Task: the beam that links a pool cleaner's front axle to its body and lets the axle steer by ±5°.

Datum: the floor under the axle's middle, x to the right, y backward, z up.
- Axle: 8 mm steel along x, at z = 62.5.
- Wheels: they turn on the axle's ends. Their hubs, 12.8 mm in diameter there, begin at x = ±112.8, and the beam's ends must keep them from sliding inward.
- Pivot: a fixed post, 8.5 mm in diameter at its foot and 8.2 mm at its top, at x = −45, y = 0, from z = 40 to 52.3. A 12 mm washer is screwed on its top, and the body hangs on it with up to 75 N.
- Body walls, 2 mm thick, with their outer faces at x = ±111: the beam passes through openings reaching y = ±16.0 on the left and ±23.9 on the right. Their floor is at z = 44.5, and they must stop the beam at 5°.
- Setting pin: 5 mm, upright at x = 96, y = 16. The underside of its head rests at z = 63.5. A spring of 7.2 mm outside diameter and 17 mm fitted length stands on a 10 mm washer whose top is at z = 41. The pin lifts 5 mm and must stop there.

It runs in sandy pool water without grease. 30,000 a year.

The body hangs on the post, the beam hangs on the axle, and everything must turn without grease. Acetal slides well in water and hardly swells. It is injection moulded.

The beam is a trough 20 mm wide and 12 mm high with 2.5 mm walls. That width meets the wall openings at 5°. Four ears, each 3 mm thick, hold the axle in 8.2 mm bores. Of the inner pair at x = ±60, the left one stands 13.5 mm from the post, so most of the load reaches the steel axle over a short piece of plastic. That ear takes about 66 N, or 66 / (8 × 3) = 2.8 MPa.

The hub on the post is 12 mm long, with 0.3 mm of play at the mouth of its bore. It ends at z = 52, just under the washer.

A barrel beside the trough guides the pin. It is stepped: 10.4 mm for the washer, 8.4 mm for the spring and 5.3 mm for the pin. The step at z = 46 stops the washer after 5 mm of lift.

The part in FreeCAD (millimetres):

```python
"""Axle carrier. A trough along x that turns on the tub's post; its origin lies on the floor under the axle's middle."""

import math
import FreeCAD as App
import Part
from FreeCAD import Vector

WALL = 2.5
FINE_DRAFT = 0.6
PLAY = 0.3
LEAD_IN = 0.5
FAR = 300
WHEEL_R = 62.5
AXLE_D = 8
WELL = 112.5
SWIVEL_X = -45
CARRIER_W = 20
CARRIER_Z = (46, 58)
POST_D = 8.5
POST_Z = (40, 52)
PIN_AT = (96, 16)
PIN_D = 5
PIN_LIFT = 5
BARREL_TOP = 63.5
PIN_SEAT = CARRIER_Z[0] - PIN_LIFT  # top of the spring's washer
PIN_SLEEVE = (14, 10.4, PIN_SEAT - 0.9)  # outside, bore and lower end of the sleeve in which that washer guides the pin
CARRIER_EARS, EAR_T = (60, WELL - 0.15), 3  # the inner ears hang the nose on the steel axle
SPRING = (7.2, 0.6, 17)
PARTING = WHEEL_R


def tan(angle):
    return math.tan(math.radians(angle))


def rectangle(x, y, z):
    return Part.makePolygon([Vector(x[0], y[0], z), Vector(x[1], y[0], z), Vector(x[1], y[1], z),
                             Vector(x[0], y[1], z), Vector(x[0], y[0], z)])


def oblong(x, y, z, radius):
    """A rectangle with rounded corners."""
    left, right, front, back = x[0] + radius, x[1] - radius, y[0] + radius, y[1] - radius
    centres = [(right, back), (left, back), (left, front), (right, front)]
    arcs = [Part.makeCircle(radius, Vector(*centre, z), Vector(0, 0, 1), 90 * i, 90 * (i + 1))
            for i, centre in enumerate(centres)]
    edges = []
    for arc, following in zip(arcs, arcs[1:] + arcs[:1]):
        start = arc.valueAt(arc.LastParameter)
        end = following.valueAt(following.FirstParameter)
        edges += [arc, Part.makeLine(start, end)]
    return Part.Wire(edges)


def drafted(x, y, wide, narrow, radius=0.0):
    """A block with the given x and y ranges at height wide, shrinking by the draft on its way to height narrow."""
    inset = abs(narrow - wide) * tan(FINE_DRAFT)
    small_x, small_y = (x[0] + inset, x[1] - inset), (y[0] + inset, y[1] - inset)
    if radius:
        sections = [oblong(x, y, wide, radius), oblong(small_x, small_y, narrow, radius - inset)]
    else:
        sections = [rectangle(x, y, wide), rectangle(small_x, small_y, narrow)]
    return Part.makeLoft(sections, True, True)


def pegs(points, diameter, wide, narrow):
    """Round bosses or core pins, of that diameter at height wide."""
    length, way = abs(narrow - wide), Vector(0, 0, narrow - wide)
    return [Part.makeCone(diameter / 2, diameter / 2 - length * tan(FINE_DRAFT), length, Vector(*p, wide), way)
            for p in points]


def holes(points, diameter, start, end):
    return [Part.makeCylinder(diameter / 2, end - start, Vector(*p, start)) for p in points]


def lead_in(point, diameter, mouth, way):
    """A chamfer on a bore that goes up (way 1) or down (way -1) from its mouth."""
    return Part.makeCone(diameter / 2 + LEAD_IN, diameter / 2 - LEAD_IN, 2 * LEAD_IN,
                         Vector(*point, mouth), Vector(0, 0, way))


def along_x(points, start, end):
    """A profile in y and z, extruded."""
    corners = [Vector(start, y, z) for y, z in points]
    return Part.Face(Part.makePolygon(corners + corners[:1])).extrude(Vector(end - start, 0, 0))


def both_sides(*solids):
    return [*solids, *(solid.mirror(Vector(0, 0, 0), Vector(1, 0, 0)) for solid in solids)]


(low, high), half, (inner, outer), (barrel, bore, mouth) = CARRIER_Z, CARRIER_W / 2, CARRIER_EARS, PIN_SLEEVE
hub = (SWIVEL_X, 0)
ear = along_x([(-half + 0.2, high), (half - 0.2, high), (7, PARTING + 7), (-7, PARTING + 7)], 0, FAR)
ear = ear.makeFillet(6, [e for e in ear.Edges if e.CenterOfMass.z > PARTING + 6.9 and e.Length > FAR / 2])
ears = [ear.common(drafted((x - EAR_T, x), (-FAR, FAR), high, PARTING + 8)).Solids[0] for x in CARRIER_EARS]

carrier = drafted((-WELL, WELL), (-half, half), low, high)
carrier = carrier.fuse([
    *both_sides(*ears),
    *pegs([PIN_AT], barrel, low, BARREL_TOP - 3),
    *pegs([PIN_AT], barrel, low, mouth),
    *holes([PIN_AT], 7.6, BARREL_TOP - 4, BARREL_TOP),
]).removeSplitter()

bays = ((1, inner - EAR_T), (inner, 84), (86, outer - EAR_T))
carrier = carrier.cut(both_sides(*(
    drafted(bay, (-half + WALL, half - WALL), high, low + WALL, 1) for bay in bays
))).removeSplitter()

carrier = carrier.fuse([
    *pegs([hub], 13.6, low + 1, POST_Z[1]),
    *pegs([hub], 13.6, low + 1, POST_Z[0]),
]).removeSplitter()

carrier = carrier.cut([
    *pegs([hub], POST_D + PLAY, *POST_Z),
    lead_in(hub, POST_D + PLAY, POST_Z[0], 1),
    *pegs([PIN_AT], bore, mouth, low),
    *pegs([PIN_AT], 8.4, low, PIN_SEAT + SPRING[2]),
    *holes([PIN_AT], PIN_D + PLAY, low, BARREL_TOP),
    Part.makeCylinder(AXLE_D / 2 + 0.1, 2 * FAR, Vector(-FAR, 0, PARTING), Vector(1, 0, 0)),
]).removeSplitter()

result = carrier
Part.show(result)
```
